Behind a cabinet door, this part turns with a hand knob and draws two lock bars, one above and one below, by 25 mm each in a quarter turn. Measured inward from the door's outer face, the knob's flat end, 55.7 mm across, lies at 8.3 mm, the end of its bearing ring, with a bore of 56 mm, at 8 mm, and the bars between 15 and 25 mm; when locked, seen from outside, each bar has a cross slot 10.2 mm wide, 12.7 mm above or below the axis, reaching from 7.7 to 23.5 mm to its right in the upper bar and to its left in the lower. The knob's end has two M4 threads, 12.3 mm deep, 20 mm to the left and right of the axis when locked. The part must also keep the knob from being pulled out, has room to 39 mm from the axis, and may put a hand's 3 N m on one jammed bar, in acid fumes; 40 are needed a year.

Two pins of 10 mm stand 12.7 mm across and 12.7 mm up or down from the axis, so a quarter turn moves each bar by 2 x 12.7 = 25.4 mm. As they lie opposite each other, the weights of two equal bars balance and don't turn the knob.

Disc and pins are milled from one PP plate, which leaves no joint at the pins' roots and no metal pin in the fumes. One jammed bar takes 3 N m / 12.7 mm = 236 N. At the root that gives 236 N x 4.35 mm / 98 mm³ = 10.5 MPa, against about 30 MPa at yield. The pins are 8 mm long and reach 7.3 mm into the bars.

The disc is 6 mm thick and ends 0.7 mm short of the bars. They sweep across it, so its two M4 screws are countersunk. Its diameter of 72 mm laps the ring's 56 mm bore by 8 mm all round, and so holds the knob in.

CAD program (CadQuery, mm):

```python
"""Latch crank, as it stands when locked.

Origin on the knob's axis, in the door's outer face. Seen from outside, x is to the right and y up;
z points outward, so depths behind that face are negative.
"""

import cadquery as cq

CRANK_D, CRANK_PIN, CRANK_PIN_D, CRANK_PIN_LENGTH = 72, 12.7, 10, 8
CRANK_SCREWS, CRANK_Z = [(-20, 0), (20, 0)], (-14.3, -8.3)
CRANK_PINS = [(CRANK_PIN, CRANK_PIN), (-CRANK_PIN, -CRANK_PIN)]


def sunk_holes(body, size, points, z):
    """Clearance holes for ISO 10642 screws, which go in outwards from z."""
    underside = cq.Workplane(cq.Plane(origin=(0, 0, z), xDir=(1, 0, 0), normal=(0, 0, -1)))
    diameter = {4: 4.5, 5: 5.5, 6: 6.6, 8: 9}[size]
    return body.copyWorkplane(underside).pushPoints(points).cskHole(diameter, 2 * 1.12 * size, 90)


part = (
    cq.Workplane("XY", origin=(0, 0, CRANK_Z[0]))
    .circle(CRANK_D / 2)
    .extrude(CRANK_Z[1] - CRANK_Z[0])
    .pushPoints(CRANK_PINS)
    .circle(CRANK_PIN_D / 2)
    .extrude(-CRANK_PIN_LENGTH)
)

result = sunk_holes(part, 4, CRANK_SCREWS, CRANK_Z[0])
```
